Design the rear body section of a 55 mm square servo motor; water jets strike it. Datum: its front joint face, on the shaft's axis. Angles run counter-clockwise from the right, seen from behind.

- Ahead: a 48 mm bore, free for 6.4 mm, sealed by 1.5 mm cord. In its middle the stator's connection ring, 41 mm across, ends 4 mm ahead of the datum. Four M3 tie screws, 23.4 mm across and 13.5 mm up or down, reach 7.5 mm in.
- Bearing 22 × 7 mm from 6.8 mm, loaded with 48 N, then a 1.1 mm spring washer.
- Two sockets, up to 4.5 × 11.8 mm, stand through at radius 17.6 mm, 45° and 135°, long side across the radius.
- Encoder: two M2.5 screws at 18 mm, radius 20.5 mm, 165° and 345°.
- Top, 27.5 mm up: two connectors, 14 mm either side and 14 mm back, each on four M2.5 screws 19.8 mm square, with leads down its middle.
- Cover at 31 mm, on a gasket that passes inside its screws: M3 at (±19, 22.5) and (±22.5, −19) mm.
- An M3 earth screw inside. The body ahead and the cover are earthed through the joint faces.

Yearly need: 8,000.

So many seats and bosses in one piece suit a die casting, and 8,000 a year carries the die. It is A380, with side walls of 2.3 mm, a 3 mm top and floor, and draft of 1° outside and at least 1.5° inside.

The spigot and the 22 mm bearing bore are turned from the front in one set-up, so they share an axis. The bore's mouth tapers from 23.6 mm over 5 mm, because the bearing enters blind. Its shoulder is at 6.8 + 7 + 1.1 = 14.9 mm, which leaves the washer its height.

The top is milled flat for the connectors' seals. Ribs 6.6 mm deep under their screws keep the M2.5 threads blind, so water finds no way in; the tie threads end inside 11.5 mm bosses for the same reason. Two 5.6 × 13 mm windows narrow toward the rear and guide the sockets through. The earth boss has a milled seat for bare contact, and both joint faces stay free of paint, to carry the earth on.

The part in CadQuery (millimetres):

```python
"""Rear housing.

The shaft lies along z, with z = 0 at the front joint face and the cover at z = 31; y is up, toward the connectors.
Names that end in _X are distances behind the motor's mounting face, which is 66 mm ahead of the joint face.
"""

import math
import cadquery as cq

SIDE, CORNER = 55, 3
REAR_X = 66
COVER_X = 97
DRAFT, CORE_DRAFT = 1, 1.5  # die castings, outside and inside
LEAD_IN = 0.4
M3, M25 = (3, 0.5), (2.5, 0.45)  # diameter, pitch
DRILL_POINT = 140
TIE_HOLES = [(across * 23.4, up * 13.5) for across, up in ((1, 1), (-1, 1), (-1, -1), (1, -1))]
STATOR_D = 48
SPIGOT_H, SPIGOT_PLAY = 5, 0.03
GROOVE_DEPTH = 1.2
GROOVE_W = 2.1
GROOVE_FROM = 1.2
REAR_BEARING, REAR_BEARING_X = (8, 22, 7, 12.5), 72.8  # 608
WAVE_H = 1.1  # 2.06 free, 35 N/mm; the toleranced lengths and the bearings' widths keep it within 0.94 to 1.5, or 39 to 20 N
WAVE_X = REAR_BEARING_X + REAR_BEARING[2]
REAR_LENGTH = COVER_X - REAR_X
WALL, TOP_WALL, FLOOR = 2.3, 3, 3
REAR_WELL_D = 42.6
TOWER_D, TOWER_H, TOWER_BORE, TOWER_MOUTH_D, TOWER_MOUTH_H = 26.6, 17.5, 16, 23.6, 5
BOSS_R, RIB_R, RIB_DEPTH = 2.9, 2.5, 6.6
TIE_BOSS_H, TIE_THREAD = 11.5, 8.5
EARTH_AT = (21.2, 5)
EARTH_THREAD = 6.2
EARTH_SEAT_H, EARTH_SEAT_W, EARTH_SEAT_RUN, EARTH_CUT = 12.5, 6, 6, 0.5
WINDOW, WINDOW_R, PHASE_TURN, SENSOR_TURN = (5.6, 13), 17.6, 45, 135  # the stator's two sockets stand through the floor
LEAD_HOLE = 13
COVER_SCREWS = [(19, 22.5), (-19, 22.5), (-22.5, -19), (22.5, -19)]
COVER_THREAD = 9.4
ENCODER_SEAT_H = 18
ENCODER_SCREW_R, ENCODER_SCREWS, ENCODER_THREAD = 20.5, (165, 345), 6.6
SWIVEL_X, SWIVEL_PITCH = 80, 28
BASE_SCREW_PITCH = 19.8
BASE_THREAD = 4.6


def polar(radius, degrees):
    return radius * math.cos(math.radians(degrees)), radius * math.sin(math.radians(degrees))


def tan(degrees):
    return math.tan(math.radians(degrees))


BASE_SCREWS = [(a * BASE_SCREW_PITCH / 2, b * BASE_SCREW_PITCH / 2) for a in (-1, 1) for b in (-1, 1)]
ENCODER_HOLES = [polar(ENCODER_SCREW_R, turn) for turn in ENCODER_SCREWS]


def revolved(rows):
    """A round feature about z, from rows of (radius, z)."""
    return cq.Workplane("XZ").polyline(rows).close().revolve(360, (0, 0, 0), (0, 1, 0))


def rounded_rectangle(width, height, radius):
    return cq.Sketch().rect(width, height).vertices().fillet(radius)


def at_each(points, tool):
    """The tool at each point of a workplane."""
    shape = tool.val()
    return points.eachpoint(lambda place: shape.moved(place), True)


def tap_drill_depth(thread, depth):
    """How deep the drill's full diameter goes under a blind thread."""
    return depth + 1.6 * thread[1]


def tapped_hole(thread, depth):
    """A blind tapped hole from z = 0 down, with the drill's run-on and point."""
    major, minor, drilled = thread[0] / 2, (thread[0] - thread[1]) / 2, tap_drill_depth(thread, depth)
    return revolved([(0, 0), (major, 0), (major, -depth), (minor, -depth), (minor, -drilled),
                     (0, -drilled - minor / tan(DRILL_POINT / 2))])


def spigot(bore, root, way):
    """Rows for the outside of a spigot with its O-ring groove, from the root to the tip."""
    radius, groove = (bore - SPIGOT_PLAY) / 2, bore / 2 - GROOVE_DEPTH
    rows = [(radius, 0), (radius, GROOVE_FROM), (groove, GROOVE_FROM), (groove, GROOVE_FROM + GROOVE_W),
            (radius, GROOVE_FROM + GROOVE_W), (radius, SPIGOT_H - LEAD_IN), (radius - LEAD_IN, SPIGOT_H)]
    return [(r, root + way * z) for r, z in rows]


def rear_mouth(z, inset=0):
    """The rear housing's opening at the cover joint, or the same outline drawn in by an inset."""
    corner = 1.1
    side, ceiling = SIDE / 2 - WALL - corner, SIDE / 2 - TOP_WALL - corner
    (top_x, top_y), (low_x, low_y) = COVER_SCREWS[0], COVER_SCREWS[3]
    shelf = SIDE / 2 - RIB_DEPTH - corner
    rib = (SWIVEL_PITCH - BASE_SCREW_PITCH) / 2  # ribs under the connectors' screws
    reach = BOSS_R + corner
    blend = math.degrees(math.asin((top_y - shelf) / reach))
    # centre, radius, and the angles from and to; bosses and ribs run clockwise
    right = [
        (side, -side, corner, -90, 0),
        (side, low_y - reach, corner, 0, 90),
        (low_x, low_y, BOSS_R, -90, -270),
        (side, low_y + reach, corner, -90, 0),
        (side, shelf, corner, 0, 90),
        (top_x + reach * math.cos(math.radians(blend)), shelf, corner, 90, 180 - blend),
        (top_x, top_y, BOSS_R, -blend, -180),
        (top_x - reach, ceiling, corner, 0, 90),
        (rib + RIB_R + corner, ceiling, corner, 90, 180),
        (rib, ceiling, RIB_R, 0, -180),
        (rib - RIB_R - corner, ceiling, corner, 0, 90),
    ]
    left = [(-x, y, radius, 180 - end, 180 - start) for x, y, radius, start, end in reversed(right)]

    mouth, last = cq.Workplane("XY", origin=(0, 0, z)), None
    for x, y, radius, start, end in right + left:
        radius -= math.copysign(inset, end - start)
        first, middle, final = [(x + dx, y + dy) for dx, dy in
                                (polar(radius, turn) for turn in (start, (start + end) / 2, end))]
        if last is None:
            mouth = mouth.moveTo(*first)
        elif math.dist(last, first) > 1e-6:
            mouth = mouth.lineTo(*first)
        mouth = mouth.threePointArc(middle, final)
        last = final
    return mouth.close().val()


def rear_room():
    """The inside of the rear housing, down to its floor."""
    inset = (REAR_LENGTH - FLOOR) * tan(CORE_DRAFT)
    return cq.Workplane(obj=cq.Solid.makeLoft([rear_mouth(FLOOR, inset), rear_mouth(REAR_LENGTH)], True))


def lead_hole():
    """The cored hole under a connector, from z = 0 down."""
    depth, lean = RIB_DEPTH + 3, tan(2 * CORE_DRAFT)
    return revolved([(0, 0), (LEAD_HOLE / 2, 0), (LEAD_HOLE / 2 - depth * lean, -depth), (0, -depth)])


seat, shoulder, bore, lean = REAR_BEARING[1] / 2, WAVE_X + WAVE_H - REAR_X, TOWER_BORE / 2, tan(CORE_DRAFT)
top = cq.Plane(origin=(0, SIDE / 2, SWIVEL_X - REAR_X), xDir=(1, 0, 0), normal=(0, 1, 0))

housing = (
    cq.Workplane("XY", origin=(0, CORNER, REAR_LENGTH))
    .placeSketch(rounded_rectangle(SIDE, SIDE + 2 * CORNER, CORNER))
    .extrude(-REAR_LENGTH, taper=DRAFT)
)
# the milled seat of the connectors
housing = housing.cut(cq.Workplane("XY").box(2 * SIDE, SIDE, 2 * SIDE).translate((0, SIDE, 0)))
housing = housing.cut(rear_room())
housing = housing.union(revolved([(REAR_WELL_D / 2, 0), *spigot(STATOR_D, 0, -1),
                                  (REAR_WELL_D / 2 + 2 * SPIGOT_H * lean, -SPIGOT_H)]))

# bearing tower, and the bosses of encoder, tie and earth screws
root = TOWER_D / 2 + (TOWER_H - FLOOR) * lean
run = 0.8 / tan(45 + CORE_DRAFT / 2)  # from the corner at the tower's root to the ends of its fillet
across, up = polar(run, 90 + CORE_DRAFT)
tower = (
    cq.Workplane("XZ")
    .moveTo(0, 0)
    .lineTo(root + 1, 0)
    .lineTo(root + 1, FLOOR)
    .lineTo(root + run, FLOOR)
    .tangentArcPoint((root + across, FLOOR + up), relative=False)
    .lineTo(TOWER_D / 2, TOWER_H)
    .lineTo(0, TOWER_H)
    .close()
    .revolve(360, (0, 0, 0), (0, 1, 0))
)
housing = housing.union(tower)
bosses = [(hole, ENCODER_SEAT_H) for hole in ENCODER_HOLES] + [(hole, TIE_BOSS_H) for hole in TIE_HOLES]
for (x, y), height in bosses + [(EARTH_AT, EARTH_SEAT_H + EARTH_CUT)]:
    wall = math.copysign(SIDE / 2 - BOSS_R - 0.9, x)
    width = 2 * (BOSS_R + (height - FLOOR) * lean)
    housing = housing.union(
        cq.Workplane("XY", origin=((x + wall) / 2, y, FLOOR))
        .slot2D(abs(wall - x) + width, width)
        .extrude(height - FLOOR, taper=CORE_DRAFT)
    )

# milled, and kept free of paint
housing = housing.cut(
    cq.Workplane("XY", origin=(*EARTH_AT, EARTH_SEAT_H))
    .slot2D(EARTH_SEAT_RUN + EARTH_SEAT_W, EARTH_SEAT_W, 90)
    .extrude(EARTH_CUT)
)
housing = housing.cut(revolved([(0, 0), (TOWER_MOUTH_D / 2, 0), (seat, TOWER_MOUTH_H), (seat, shoulder), (bore, shoulder),
                                (bore, TOWER_H), (0, TOWER_H)]))

# windows for the phase socket and the thermostat's socket; they narrow to lead these in
window = (
    cq.Workplane("XY")
    .placeSketch(rounded_rectangle(*WINDOW, 1.2))
    .extrude(FLOOR, taper=2 * CORE_DRAFT)
    .translate((WINDOW_R, 0, 0))
)
for turn in (PHASE_TURN, SENSOR_TURN):
    housing = housing.cut(window.rotate((0, 0, 0), (0, 0, 1), turn))

connectors = [(-SWIVEL_PITCH / 2, 0), (SWIVEL_PITCH / 2, 0)]
base_screws = [(x + dx, y + dy) for x, y in connectors for dx, dy in BASE_SCREWS]
joint = cq.Plane(origin=(0, 0, 0), xDir=(1, 0, 0), normal=(0, 0, -1))
housing = (
    housing
    .cut(at_each(cq.Workplane(top).pushPoints(connectors), lead_hole()))
    .cut(at_each(cq.Workplane(top).pushPoints(base_screws), tapped_hole(M25, BASE_THREAD)))
    .cut(at_each(cq.Workplane(joint).pushPoints(TIE_HOLES), tapped_hole(M3, TIE_THREAD)))
    .cut(at_each(cq.Workplane("XY", origin=(0, 0, REAR_LENGTH)).pushPoints(COVER_SCREWS), tapped_hole(M3, COVER_THREAD)))
    .cut(at_each(cq.Workplane("XY", origin=(0, 0, ENCODER_SEAT_H)).pushPoints(ENCODER_HOLES), tapped_hole(M25, ENCODER_THREAD)))
    .cut(tapped_hole(M3, EARTH_THREAD).translate((*EARTH_AT, EARTH_SEAT_H)))
)

result = housing
```
